The main shaft of a welding positioner carries a chuck in front and a gear behind, turns at up to 1.75 rpm with 2,800 N m, and bears 29.4 kN that hangs 290 mm ahead of the chuck adapter's seat. From that seat, rearward: a seal for a 180 mm shaft at 4 to 19 mm, two 120 mm bore taper roller bearings with their outer faces at 34 and 170 mm and corners that clear a 2 mm fillet, an M120 × 2 locknut with tab washer behind them, a seal for a 105 mm shaft at 205.5 to 217.5 mm, and the gear's seat at 226 mm, with a 105 mm recess, six M16 screws on 75 mm that leave 90 and 270 degrees free, and a 20 × 12 × 90 key across the end there. The adapter has an 80 mm bore, nine M16 screws on 150 mm, in steps of 30 degrees that leave 0, 120 and 240 degrees free, and a 16 mm dowel on the same circle at 0 degrees; 25 are built a year in a dusty shop.

Bending peaks at the front bearing's shoulder: 29.4 kN × 324 mm on a solid 120 mm section is 56 MPa, and it reverses every turn. C45 bears that if the corner is smooth, so it gets the full 2 mm fillet, ground in one with seat and shoulder.

The shaft is turned from a billet. The front seat is a press fit at 120.04 mm. The rear one is 119.98 mm, so the nut can slide that bearing to set the preload.

The 180 mm collar serves as seal land and as flange for the adapter. It is 32 mm thick and its threads are blind, 25 mm with the drill's run-out, so no hole leads past the seal. A nose 20 mm long centres the adapter.

At the rear, the key's seat lies where the circle of six screws leaves a gap.

The model, in CadQuery:

```python
"""Spindle, along z from front to rear; names in _Y are places on z, and the adapter's seat lies at z = -20."""

from math import cos, dist, radians, sin
import cadquery as cq

BEARING_BORE = 120
BEARING_W = 38
FRONT_CONE_Y, REAR_CONE_Y = 14, 150
SEAT_FILLET = 2  # the largest that the front cone's corner clears: the spindle's bending peaks there, and reverses with every turn
PILOT_PLAY = 0.04  # H7/g6
FRONT_SEAL, REAR_SEAL = (180, 210, 15), (105, 130, 12)  # DIN 3760 seats; both lips point outward, so fresh grease drives the old through the bearings and out under them
COLLAR_Y, COLLAR_T, COLLAR_THREAD, SHOULDER_D, NOSE_D, NOSE_L = -20, 32, 21, 132, 80, 20
NOSE_PCD = 150
NOSE_DOWEL = 16
DOWEL_IN = 20
NOSE_SCREWS = [a for a in range(0, 360, 30) if a % 120]  # between the jaws
NUT_THREAD = 120
NUT_PITCH = 2
TAB_W = 14
TAB_DEPTH = 5.5
THREAD_Y, THREAD_END, SPINDLE_END, RELIEF_W = REAR_CONE_Y - 3, 173, 206, 4.15
GEAR_PCD, GEAR_SCREWS, GEAR_THREAD = 75, (0, 45, 135, 180, 225, 315), 31
GEAR_KEY = (20, 12, 90, 6)  # DIN 6885, across the spindle's end: width, height, length, depth in the gear
PITCH = {3: 0.5, 4: 0.7, 6: 1, 8: 1.25, 10: 1.5, 12: 1.75, 16: 2, 20: 2.5}
CORE = {3: 2.5, 4: 3.3, 6: 5, 8: 6.8, 10: 8.5, 12: 10.2, 16: 14, 20: 17.5}


def polar(r, angle):
    return r * cos(radians(angle)), r * sin(radians(angle))


def ring(diameter, angles):
    return [polar(diameter / 2, a) for a in angles]


def chamfered(corners):
    """The outline through corners (r, z); a third number chamfers that corner."""
    points = []
    for before, corner, after in zip([corners[-1], *corners], corners, [*corners[1:], corners[0]]):
        if len(corner) == 2:
            points.append(corner)
            continue
        for other in (before, after):
            share = corner[2] / dist(corner[:2], other[:2])
            points.append((corner[0] + (other[0] - corner[0]) * share, corner[1] + (other[1] - corner[1]) * share))
    return points


def drill_depth(d, depth):
    return depth + 2 * PITCH[d]


def blind_thread(body, places, d, depth):
    return body.pushPoints(places).hole(d, depth).pushPoints(places).hole(CORE[d], drill_depth(d, depth))


TAB_SEAT = (TAB_W, 0, 2 * (THREAD_END - THREAD_Y + TAB_W / 2), TAB_DEPTH)
CROSS_SEAT = (GEAR_KEY[0], 0, GEAR_KEY[2] + 2, GEAR_KEY[1] - GEAR_KEY[3] + 0.4)
RELIEF_D, END_D = NUT_THREAD - 1.5 * NUT_PITCH, REAR_SEAL[0] - 0.02  # h6: the seal's land and the gear's pilot
SEAT_D, SEAT_END, SLIDE_D = BEARING_BORE + 0.04, FRONT_CONE_Y + BEARING_W + 2, BEARING_BORE - 0.02  # n5 for the front cone; g5 for the rear one, which the nut moves


def spindle_section():
    nose, (land, seat, slide, end) = (NOSE_D - PILOT_PLAY) / 2, (d / 2 for d in (FRONT_SEAL[0], SEAT_D, SLIDE_D, END_D))
    return [
        (0, COLLAR_Y - NOSE_L), (nose, COLLAR_Y - NOSE_L, 1), (nose, COLLAR_Y), (land, COLLAR_Y, 1.5), (land, COLLAR_Y + COLLAR_T, 1.5),
        (SHOULDER_D / 2, COLLAR_Y + COLLAR_T), (SHOULDER_D / 2, FRONT_CONE_Y), (seat, FRONT_CONE_Y), (seat, SEAT_END), (slide, SEAT_END + 2),
        (slide, THREAD_Y + 1), (NUT_THREAD / 2, THREAD_Y + 2), (NUT_THREAD / 2, THREAD_END, 1.5), (end, THREAD_END, 1), (end, SPINDLE_END, 1), (0, SPINDLE_END),
    ]


def is_seat_corner(edge):
    return edge.geomType() == "CIRCLE" and abs(edge.Center().z - FRONT_CONE_Y) < 0.01 and abs(edge.radius() - SEAT_D / 2) < 0.01


relief = cq.Workplane("XY", origin=(0, 0, THREAD_Y)).circle(SHOULDER_D / 2).circle(RELIEF_D / 2).extrude(RELIEF_W)
tab_seat = (
    cq.Workplane("YZ", origin=(NUT_THREAD / 2 - TAB_SEAT[3], 0, THREAD_END))
    .slot2D(TAB_SEAT[2], TAB_SEAT[0], 90)
    .extrude(TAB_W)
)
cross_seat = (
    cq.Workplane("XY", origin=(0, 0, SPINDLE_END))
    .slot2D(CROSS_SEAT[2], CROSS_SEAT[0], 90)
    .extrude(-CROSS_SEAT[3])
)

spindle = (
    cq.Workplane("XZ")
    .polyline(chamfered(spindle_section()))
    .close()
    .revolve(360, (0, 0, 0), (0, 1, 0))
    .edges()
    .filter(is_seat_corner)
    .fillet(SEAT_FILLET)
    .cut(relief)
    .cut(tab_seat)
    .cut(cross_seat)
)

rear = cq.Workplane("XY", origin=(0, 0, SPINDLE_END))
spindle = blind_thread(spindle.copyWorkplane(rear), ring(GEAR_PCD, GEAR_SCREWS), 16, GEAR_THREAD)

front = cq.Workplane(cq.Plane(origin=(0, 0, COLLAR_Y), xDir=(1, 0, 0), normal=(0, 0, -1)))
spindle = blind_thread(spindle.copyWorkplane(front), ring(NOSE_PCD, NOSE_SCREWS), 16, COLLAR_THREAD)  # blind, so that no hole passes the seal by
spindle = spindle.pushPoints([(NOSE_PCD / 2, 0)]).hole(NOSE_DOWEL, DOWEL_IN + 1)

result = spindle
```
